We need a ring that surrounds the joint between a robot's fixed base and its turning turret, and closes most of the gap between them. Take the base's flat deck as zero height and the turning axis as centre.

The deck is round, about Ø316 as cast. It has six M6 threads, 12 deep, equally spaced on Ø252 from 0°, and two Ø12 dowel holes on the same circle at 250° and 290°. Inside the ring stands a reducer flange, Ø222 and 16 high, with screw heads on it up to 24 high within Ø221. The turret's underside turns 43 above the deck and is about Ø276 there. A fixed post stands 163 from the axis. From Ø323 outward, a box and a boss of the base rise 3 above the deck. The ring carries no drive load, only knocks. It is used indoors. Quantity: 1,000 a year.

A ring 38 high with a stepped section suits a grey iron sand casting; turning it from solid would waste the whole middle. The top ends 5 below the turret, so nothing rubs.

The outside is machined to Ø320, about 2 beyond the deck's cast edge, for the first 20 of height. It then slopes in to Ø298 at the top. The bore stays as cast at about Ø228, which leaves 3 round the reducer's flange.

An inner ledge, 18 high, lies under the turret and hides the fastening. Its six screws clamp 10 of iron, and their heads sink below the ledge. Two Ø12 dowels locate the ring. As they stand 40° apart, it fits only one way round. Underside, band and top are machined from 3 of stock or less. The top also has twenty-four M6 threads on Ø286.

The part in build123d (millimetres):

```python
"""Base ring. The deck that it stands on lies at z = 132."""

import math
from collections import namedtuple
from build123d import *

WAYS = {"+X": (1, 0, 0), "-X": (-1, 0, 0), "+Y": (0, 1, 0), "-Y": (0, -1, 0), "+Z": (0, 0, 1), "-Z": (0, 0, -1)}
ORIGIN = (0, 0, 0)
UP = (Align.CENTER, Align.CENTER, Align.MIN)
DOWN = (Align.CENTER, Align.CENTER, Align.MAX)
PITCH = {3: 0.5, 4: 0.7, 5: 0.8, 6: 1, 8: 1.25, 10: 1.5, 12: 1.75, 16: 2}
CLEARANCE = {3: 3.4, 4: 4.5, 5: 5.5, 6: 6.6, 8: 9, 10: 11, 12: 13.5, 16: 18}
STOCK = 3
LEAD_IN = 0.5
Seat = namedtuple("Seat", "way floor d height lead", defaults=(45,))  # an H7 bore, and the angle of its lead-in
Recess = namedtuple("Recess", "way floor d height")  # a round face or a clearance bore
Rim = namedtuple("Rim", "way floor d height outer")  # a round boss, freed as far as the outer diameter
Pocket = namedtuple("Pocket", "way floor length width radius height")  # a flat face or an opening
Drilled = namedtuple("Drilled", "way points d depth head sunk", defaults=(0, 0))  # points: where the screw heads bear
Reamed = namedtuple("Reamed", "way points d depth")
Tapped = namedtuple("Tapped", "way points m depth drilled fine", defaults=(0, 0))


def on(way, point=ORIGIN):
    """A frame at the point whose z looks that way; its x is the next axis."""
    z = Vector(WAYS.get(way, way))
    x = {"X": (0, 1, 0), "Y": (0, 0, 1), "Z": (1, 0, 0)}[way[1]] if way in WAYS else None
    return Plane(origin=point, x_dir=x, z_dir=z).location


def place(frame, *point):
    return tuple(round(v, 4) for v in (frame * Pos(*point)).position)


def spaced(count, first=0):
    return tuple(first + 360 * k / count for k in range(count))


def polar(radius, angle):
    return radius * math.cos(math.radians(angle)), radius * math.sin(math.radians(angle))


def bolt_circle(way, centre, pcd, angles):
    return [place(on(way, centre), *polar(pcd / 2, a)) for a in angles]


def spots(holes):
    return [on(holes.way, p) for p in holes.points]


def pitch_of(tapped):
    return tapped.fine or PITCH[tapped.m]


def drill_depth(tapped):
    return tapped.drilled or tapped.depth + 3 * pitch_of(tapped)


DRUM = 320
DECK = 132
RING_BAND, RING_TOP, RING_FLAT, RING_BORE, RING_PCD = 152, 170, 298, 230, 252
RING_BOLTS, RING_GRIP, RING_DOWEL = spaced(6), 10, (12, 24)
LEDGE_R, LEDGE_Z = 137, 150  # the ring's screws lie under the turret
RING_DOWELS = bolt_circle("+Z", (0, 0, DECK), RING_PCD, (250, 290))
RING_CUTS = {
    "underside": Recess("-Z", (0, 0, DECK), DRUM + 10, STOCK),
    "band": Rim("-Z", (0, 0, RING_BAND + 1), DRUM, RING_BAND + 1 - DECK, DRUM + 8),
    "top": Recess("+Z", (0, 0, RING_TOP), DRUM, STOCK),
    "screw holes": Drilled("+Z", bolt_circle("+Z", (0, 0, DECK + RING_GRIP), RING_PCD, RING_BOLTS), CLEARANCE[6], RING_GRIP, 11, LEDGE_Z + 1 - DECK - RING_GRIP),
    "dowels": Reamed("-Z", RING_DOWELS, RING_DOWEL[0], 13),
    "row of threads": Tapped("+Z", bolt_circle("+Z", (0, 0, RING_TOP), 286, spaced(24)), 6, 10),
}


def outline(plane, points):
    """A closed sketch through the points; a third number rounds that corner."""
    with BuildSketch(plane) as sketch:
        with BuildLine():
            Polyline(*[p[:2] for p in points], close=True)
        make_face()
        for p in points:
            if len(p) > 2:
                fillet(sketch.vertices().sort_by_distance((*p[:2], 0))[0], p[2])
    return sketch.sketch


def panel(way, centre, length, width, radius):
    with BuildSketch(Plane(on(way, centre))) as sketch:
        if width == 2 * radius:
            SlotOverall(length, width)
        else:
            RectangleRounded(length, width, radius)
    return sketch.sketch


def spun(way, centre, points, mode=Mode.ADD):
    """Revolves (radius, height) points about that way."""
    frame = Plane(on(way, centre))
    revolve(outline(Plane(frame.origin, frame.x_dir, -frame.y_dir), points), Axis(centre, frame.z_dir), mode=mode)


def rod(way, start, d, length, mode=Mode.ADD):
    with Locations(on(way, start)):
        Cylinder(d / 2, length, align=UP, mode=mode)


def cut(*features):
    """Takes seats, faces and holes out of the part that is being built."""
    for f in features:
        if isinstance(f, Seat):
            r, lead = f.d / 2, LEAD_IN / math.tan(math.radians(f.lead))
            spun(f.way, f.floor, [(0, 0), (r, 0), (r, f.height - lead), (r + LEAD_IN, f.height), (0, f.height)], Mode.SUBTRACT)
        elif isinstance(f, Recess):
            rod(f.way, f.floor, f.d, f.height, Mode.SUBTRACT)
        elif isinstance(f, Rim):
            spun(f.way, f.floor, [(f.d / 2, 0), (f.outer / 2, 0), (f.outer / 2, f.height), (f.d / 2, f.height)], Mode.SUBTRACT)
        elif isinstance(f, Pocket):
            extrude(panel(f.way, f.floor, f.length, f.width, f.radius), f.height, mode=Mode.SUBTRACT)
        else:
            with Locations(*spots(f)):
                if isinstance(f, Tapped):
                    Cylinder(f.m / 2, f.depth, align=DOWN, mode=Mode.SUBTRACT)
                    Cylinder((f.m - pitch_of(f)) / 2, drill_depth(f), align=DOWN, mode=Mode.SUBTRACT)
                elif f.d:
                    Cylinder(f.d / 2, f.depth, align=DOWN, mode=Mode.SUBTRACT)
                if isinstance(f, Drilled) and f.head:
                    Cylinder(f.head / 2, f.sunk, align=UP, mode=Mode.SUBTRACT)


def ring_casting():
    with BuildPart() as ring:
        spun("+Z", ORIGIN, [(RING_BORE / 2 - 1, DECK - STOCK), (DRUM / 2 + STOCK, DECK - STOCK), (DRUM / 2 + 2.2, RING_BAND - 3.6),
                            (RING_FLAT / 2 - 1.8, RING_TOP + STOCK), (LEDGE_R + 0.6, RING_TOP + STOCK), (LEDGE_R, LEDGE_Z, 3), (RING_BORE / 2 - 0.3, LEDGE_Z)])
    return ring.part


with BuildPart() as ring:
    add(ring_casting())
    cut(*RING_CUTS.values())

result = ring.part
```
